In four joints of a robot arm a motor runs right behind greased gears, and the piece that joins its outer magnet ring to the shaft must also keep that grease out of the motor. Measured forward from the face of the shaft's bearing, whose inner ring is 6.9 mm outside, the windings reach 2 mm between 20.3 and 41 mm diameter, the magnet ring (49 mm outside, 46.6 mm bore) ends at 3.2 mm, a fixed shield outside 31.6 mm diameter begins at 5 mm, and a slower gear carrier with a 14 mm bore fills 5.1 to 6.6 mm. The shaft has a straight, hardened knurl on a 4.55 mm blank, from 0.3 to 6.3 mm; the joint takes 0.78 N m at up to 3,050 rpm, and 4,800 are made a year.

Grease rules out windows, so the web is a closed disc, only 1.2 mm thick to keep it light. It lies between 3.0 and 4.2 mm, which leaves 1 mm to the windings and 0.8 mm to the shield.

In front a 13.4 mm boss reaches 1 mm into the carrier's bore. The 0.3 mm gap round it doesn't rub, and grease has to turn a corner to get through. Behind, a 6.4 mm tip rests on the bearing's inner ring alone.

The hub is turned from 7075, with bore and spigot in one chucking. The bore is 4.5 mm, and the knurl bites into it over 5.5 mm, between the lead-ins of bore and shaft: 0.78 N m makes about 4.5 MPa of shear. A 46.56 mm spigot, 1.2 mm long, centres the magnet ring, which is bonded on.

The part in build123d (millimetres):

```python
"""Small rotor hub. Its web is shut, and its boss runs in the carrier's bore, to hold the grease back. The bearing's face is at z = -21.5, and forward is +z."""

from types import SimpleNamespace
from build123d import *

BOND = 0.04
LEAD = 0.3
KNURL_FIT = 0.05
SHIELD_GAP = 0.3
SMALL = SimpleNamespace(
    module=0.4, sun=12, planet=48, ring=108, ring_addendum=0.9, shift=0.3, planet_z=-14.7, planet_h=5, planet_bore=7, axle=4.98, pin=4,  # H7 and f7 for an ISO 2795 bush
    bearing=(30, 41, 5), bearing_z=-6.5, seal=34, face=1, flange_d=33, flange_z=-9.5, screw=3, screw_r=12,
    ring_z=-15.5, ring_h=8, washer_h=1, carrier_d=31, carrier_z=-16.4, carrier_h=1.5, carrier_bore=14, shaft=[(4.55, -21.5), (4, -34.5)], knurl=4.55,
    front_bearing=(4, 13, 5), rear_bearing=(4, 9, 4),
    stator_d=43, stator_bore=16, stack_z=-31.5, stack=10, turns=2, slots=18, poles=20,
    rotor_d=49, yoke_bore=46.6, rotor_z=-31.8, rotor_h=13.5, d=56, bore=51, bolt_r=23.5, bolts=6,
    cup_d=52, cup_z=-34, cup_bore=42, length=45, cover_h=2, board_d=41, board_z=-39, board_h=1.2, board_screw=2, board_screw_r=18,
    encoder=(33, 35, 1.8), encoder_z=-9.4, notch=13, lock_angle=215, lock_z=-41.5, side_screw_y=9, side_screw_z=-3.25,
    sockets=((18, 0), (9.7, 77)), motor_pads=(12.5, 180), pad_pitch=3.6, encoder_socket=(18, -105), loop_r=(15.5, 15.5), tie_angle=-38)


def outline(points):
    """A face through corners (x, y) or (x, y, radius)."""
    face = Face(Wire.make_polygon([p[:2] for p in points]))
    for x, y, radius in (p for p in points if len(p) == 3 and p[2]):
        face = face.fillet_2d(radius, [face.vertices().sort_by_distance((x, y, 0))[0]])
    return face if face.normal_at().Z > 0 else -face


def turned(points, mode=Mode.ADD):
    """Revolves a section about z; a corner is (r, z), (r, z, chamfer) or (r, z, 0, radius)."""
    corners = []
    for a, b, c in zip(points[-1:] + points[:-1], points, points[1:] + points[:1]):
        if len(b) == 3:
            corners += [tuple(Vector(b[:2]) + (Vector(p[:2]) - Vector(b[:2])).normalized() * b[2])[:2] for p in (a, c)]
        else:
            corners.append((*b[:2], *b[3:]))
    revolve(Plane.XZ * outline(corners), Axis.Z, mode=mode)


bore, boss, spigot, z = (SMALL.knurl - KNURL_FIT) / 2, 3.2, (SMALL.yoke_bore - BOND) / 2, SMALL.rotor_z + SMALL.rotor_h
rear, front, neck = SMALL.stack_z + SMALL.stack, SMALL.carrier_z + 1, SMALL.carrier_bore / 2 - SHIELD_GAP
with BuildPart() as hub:
    turned([(bore, front, LEAD), (neck, front, LEAD), (neck, z + 1), (SMALL.rotor_d / 2, z + 1), (SMALL.rotor_d / 2, z), (spigot, z), (spigot, z - 1.2, LEAD),
            (spigot - 1.5, z - 1.2), (spigot - 1.5, z - 0.2), (5, z - 0.2), (5, rear + 0.5), (boss, rear + 0.5), (boss, rear), (bore, rear)])

result = hub.part
```
